The drive axle of a tow tug bolts up from below against two of these seats, one on each side of the chassis. Sizes run from the tug's middle plane and the axle's centreline. The axle's flat pad is 144 mm long and 40 wide, centred 188 mm out, with its top 42 mm above the centreline. It has two 13.5 mm holes for M12 bolts 55 mm ahead and behind, a 16 mm peg 10 mm high between them, and is 14 mm thick. The chassis side is a 6 mm steel plate whose inner face is 219 mm out; it may be cut out to suit. The tyre turns from 240 mm outwards. Each seat carries 2 kN, and the two share a braking torque of 336 N m. The axles must line up from tug to tug. 240 a year.

Load reaches the seat 31 mm inside the side plate, so the seat works as a short bracket. I make it a 70 × 156 mm block of 15 mm S235, cut by laser. At the plate it bends with 2,000 × 0.031 = 62 N m, which gives 11 MPa over the full length, so knocks are no worry.

The thickness comes from the bolts. Braking puts 336 / 2 / 0.11 = 1.5 kN on a bolt, and 15 mm gives an M12 thread 1.25 diameters of grip without loose nuts above.

The block passes through the side plate and stands 10 mm proud outside, so it can be welded on both faces and still clears the tyre by 5 mm. Welding would pull finished holes out of line. The two threads and the 16.5 mm peg hole are therefore drilled afterwards, with both seats in one jig.

CAD program (build123d, mm):

```python
"""Axle seat. The origin is the middle of its underside, 200 mm out from the tug's middle plane and 42 mm above the axle's centreline; +x points outwards."""

from build123d import *

SLAB = 15
SEAT_T = SLAB
SEAT_X = 200
SEAT_W = 70
SEAT_L = 156
SEAT_BOLT_X = 188
SEAT_BOLT_Y = 55
PEG_HOLE = 16.5
SIDES = (-1, 1)
CUT = Mode.SUBTRACT


def holes(places, d):
    """Round holes in the sketch that is being drawn."""
    with Locations(*places):
        Circle(d / 2, mode=CUT)


with BuildPart() as seat:
    with BuildSketch():
        RectangleRounded(SEAT_W, SEAT_L, 4)
        holes([(SEAT_BOLT_X - SEAT_X, k * SEAT_BOLT_Y) for k in SIDES], 12)  # M12
        holes([(SEAT_BOLT_X - SEAT_X, 0)], PEG_HOLE)  # takes the axle's locating peg
    extrude(amount=SEAT_T)

result = seat.part
```
